The motors of this drone are open to the sea, and the hull under them is dry. Design the seal between the two; 24,000 a year.

Datum: motor axis, z up from the floor of a recess in the plastic hull, 36 mm across. The motor's metal base covers the recess at z 1.2. Through the recess's floor come:

- four sleeves, 5 mm across, on a 25 mm circle at 45°, with the screws inside;
- three stiff phase pins, 2 mm across, evenly spaced on a 2.05 mm radius round x 12.7, with one at x 10.65, nearest the axis. They cross a 7.4 mm hole in the base that ends at z 8.3.

The floor's holes are 5.6 mm across round the sleeves and 7.4 round the pins.

The base also has a central bore of 15.4 mm, open to sea water, whose side drains start at z 3.8. No water should stand below them. The motor's shaft turns in the bore from z 4.4 up. The seal meets salt, bearing grease and the pressure of 1 m of water. The pins are pushed through it by hand.

There are eight ways into the hull here: the rim, four screws and three pins. One closed disc of NBR, which stands grease, covers them all, and is pressed in a simple mould.

The disc is 35.2 mm across with a web of 0.85. Beads round its rim and round each sleeve stand 1.55 high and are squeezed to 1.2, or 23%. Pressing only on beads keeps the clamping force low, and the thin web leaves the rubber room to move.

Two plugs rise from the disc, each 0.4 mm larger than its hole at the foot; their draft leaves 0.33 at the top of the central one and 0.25 at the top of the pins' hole. The central one rises to z 3.95, so that its chamfer meets the wall of the base's bore at z 3.82, just above the foot of the drains. With its top at z 3.8, level with the drains, the chamfer would leave a groove 0.13 deep below them, in which salt water would stand. The bore's squeeze lifts the top by some 0.12, which leaves 0.33 free under the turning shaft. The other fills the pins' hole and stands 0.5 above it.

The three pin holes are 1.7 mm for pins of 2, tight over almost 9 mm of length. Chamfers of 0.3 lead both plugs into the metal; larger ones would need a higher central plug, nearer the shaft.

The model, in CadQuery:

```python
"""Motor seal."""

import math
import cadquery as cq

SEAT_D, SEAT_DEPTH, SEAL_WEB, SEAL_H, SEAL_BEAD, SEAL_TIGHT = 36, 1.6, 0.85, 1.55, 1.2, 0.4
LIMITER = (5, 3.2)
BASE_SLOT = (9, 4, 4.2)
BASE_FLOOR = BASE_SLOT[2] - BASE_SLOT[1] / 2
BASE_PAD = 6.7
MOTOR_PCD = 25
LEAD_R = 12.7
LEAD_D = 7.4
PHASE_R = 2.05
PHASE_PIN = 2
CLIP_ROOM = 15.4


def polar(r, angle):
    return r * math.cos(math.radians(angle)), r * math.sin(math.radians(angle))


def peg(x, y, z0, z1, d, draft):
    """An upright boss, d across at z0, that narrows toward z1."""
    h = z1 - z0
    top = d / 2 - h * math.tan(math.radians(draft))
    return cq.Workplane(obj=cq.Solid.makeCone(d / 2, top, h, cq.Vector(x, y, z0)))


def phase_spots():
    spots = [polar(PHASE_R, 180 + 120 * i) for i in range(3)]
    return [(LEAD_R + x, y) for x, y in spots]


def make_motor_seal():
    """A closed disc with a bead round its rim and round each screw, squeezed from 1.55 to 1.2.
    One tight plug fills the base's middle up to the drains' level, and the phases' pins are pushed through the other"""
    rim = SEAT_D / 2 - 0.4
    disc = cq.Workplane("XY").circle(rim).extrude(SEAL_WEB)
    rim_bead = cq.Workplane("XY").circle(rim).circle(rim - SEAL_BEAD - 0.2).extrude(SEAL_H)
    screw_beads = (
        cq.Workplane("XY")
        .polarArray(MOTOR_PCD / 2, 45, 360, 4)
        .circle(LIMITER[0] / 2 + 0.3 + SEAL_BEAD)
        .extrude(SEAL_H)
    )
    # The middle plug rises 0.15 past the drains' level, so that its chamfer leaves no groove below them
    part = (
        disc.union(rim_bead)
        .union(screw_beads)
        .union(peg(0, 0, 0, SEAT_DEPTH + BASE_FLOOR + 0.15, CLIP_ROOM + SEAL_TIGHT, 0.5))
        .union(peg(LEAD_R, 0, 0, SEAT_DEPTH + BASE_PAD + 0.5, LEAD_D + SEAL_TIGHT, 0.5))
        .edges("%CIRCLE")
        .filter(lambda e: e.Center().z > SEAL_H + 1)
        .chamfer(0.3)
    )
    return (
        part.faces(">Z")
        .workplane(origin=(0, 0, 0))
        .polarArray(MOTOR_PCD / 2, 45, 360, 4)
        .hole(LIMITER[0])
        .pushPoints(phase_spots())
        .hole(PHASE_PIN - 0.3)
    )


result = make_motor_seal()
```
